- Holds a photocell at the end of a bendable arm, so a user can aim it by hand.
- Photocell: threaded barrel M18 × 1, fixed by two thin nuts, 22 mm across flats, one on each side.
- Arm: ends in an M8 × 1 stud, 10 long, with an 11 mm shoulder. Its nut is 13 across flats and 4 thick.
- Barrel and stud are parallel. Both sets of nuts must turn without touching each other.
- Load: the arm gives way at 0.3 N m, so aiming can't put more than that into the part. It must not stay bent.
- Bare hands touch it; dry room.
- 150 a year.

Both neighbours clamp with nuts on parallel threads, so a flat strip with two holes is enough. I cut it by laser from stainless steel 304 and tumble it, which takes the sharp edges off for bare hands and needs no coating.

The holes are 18.4 and 8.4 mm, 22.5 apart. The nuts' corners reach 12.7 and 7.5 mm from their centres, so 2.3 mm stay free between them.

Counted without the nuts' support, the weakest section is beside the barrel, where a 25 mm ring leaves 6.6 mm of metal. At 1.5 mm thick its modulus is 6.6 × 1.5² / 6 = 2.5 mm³, and 0.3 N m gives about 120 MPa, safely below the steel's yield of some 200. At 1 mm it would be about 270, and only the nuts would keep the ring from staying bent. The stud still has ample length for its nut.

The arm of the tab is 16 wide and blends into the ring. It runs on past the stud to a further 6.5 mm hole.

CAD program (FreeCAD, mm):

```python
"""Sensor tab."""

import FreeCAD as App
import Part
from FreeCAD import Vector

SENSOR_D = 18
TAB_T, TAB_RING, TAB_ARM, TAB_NECK, TAB_END, TAB_HOLE = 1.5, 25, 16, 22.5, 40.5, 6.5
GOOSE_D = 8


def tab_blank():
    ring = Part.makeCylinder(TAB_RING / 2, TAB_T)
    arm = Part.makeBox(TAB_END, TAB_ARM, TAB_T, Vector(-TAB_END, -TAB_ARM / 2, 0))
    end = Part.makeCylinder(TAB_ARM / 2, TAB_T, Vector(-TAB_END, 0, 0))
    blank = ring.multiFuse([arm, end]).removeSplitter()
    # upright edges where the arm meets the ring
    corners = [
        e for e in blank.Edges
        if abs(e.CenterOfMass.z - TAB_T / 2) < 1e-3
        and -TAB_RING / 2 + 0.1 < e.CenterOfMass.x < -1
    ]
    return blank.makeFillet(3, corners)


tab = tab_blank()
for x, d in ((0, SENSOR_D + 0.4), (-TAB_NECK, GOOSE_D + 0.4), (-TAB_END, TAB_HOLE)):
    tab = tab.cut(Part.makeCylinder(d / 2, TAB_T + 2, Vector(x, 0, -1)))

result = tab
Part.show(result)
```
